A robot's cable bundle, about 34 mm across, passes up a steel sleeve and twists by half a turn each way as the robot swivels. One of these pieces lines each mouth of the sleeve, so that the cables' jackets slide without being cut. The sleeve has a 70 mm bore and is 80 mm across outside at its upper end; the way through must stay at least 55 mm wide for drawing cables in. The piece must stay put without screws or glue, also when the robot is shipped at −20 °C. We need 300 a year.

Cable jackets need a smooth, slippery edge, so the bush is acetal. At 300 a year it is turned from tube, with no mould to pay for.

Cold sets the press fit. Acetal shrinks about 0.0001 per kelvin more than steel, so from 20 to −20 °C a 70 mm bush loses some 0.28 mm. A shank 0.3 mm over the bore is just tight when new. It does not stay so: acetal under steady load relaxes, and within months about half of the press is gone. Of the 0.15 mm left, the cold takes 0.28 mm, so such a bush is then 0.13 mm loose at −20 °C, and the lower one can drop out. The shank is therefore 71 mm: half of that 1 mm press, less 0.28 mm, still holds by 0.22 mm, and the bore closes only to about 57 mm.

The shank is 30 mm long. A 78 mm flange, 4 mm thick, covers the sleeve's sharp end, stops the bush as it is pressed in and stays inside the sleeve's 80 mm. The 58 mm bore leaves a 6.5 mm wall and plenty of room for the bundle. Chamfers of 1.5 mm at both ends of the bore keep edges off the cables.

The part in CadQuery (millimetres):

```python
"""Sleeve bush."""

import cadquery as cq

SLEEVE_BORE = 70
OUTSIDE = ((SLEEVE_BORE + 1, 30), (78, 4))  # the harness slides in these as it twists, and at this press they stay tight in the cold when half of it has relaxed
INSIDE = 58
EDGE = 1.5

(body_d, body_length), (flange_d, flange_length) = OUTSIDE

flange = (
    cq.Workplane("XY")
    .circle(flange_d / 2)
    .extrude(flange_length)
    .faces("<Z")
    .edges()
    .chamfer(EDGE)
)

result = (
    cq.Workplane("XY", origin=(0, 0, -body_length))
    .circle(body_d / 2)
    .extrude(body_length)
    .union(flange)
    .cut(
        cq.Workplane("XY", origin=(0, 0, -body_length))
        .circle(INSIDE / 2)
        .extrude(body_length + flange_length)
    )
    .faces("<Z or >Z")
    .edges()
    .chamfer(EDGE)
)
```
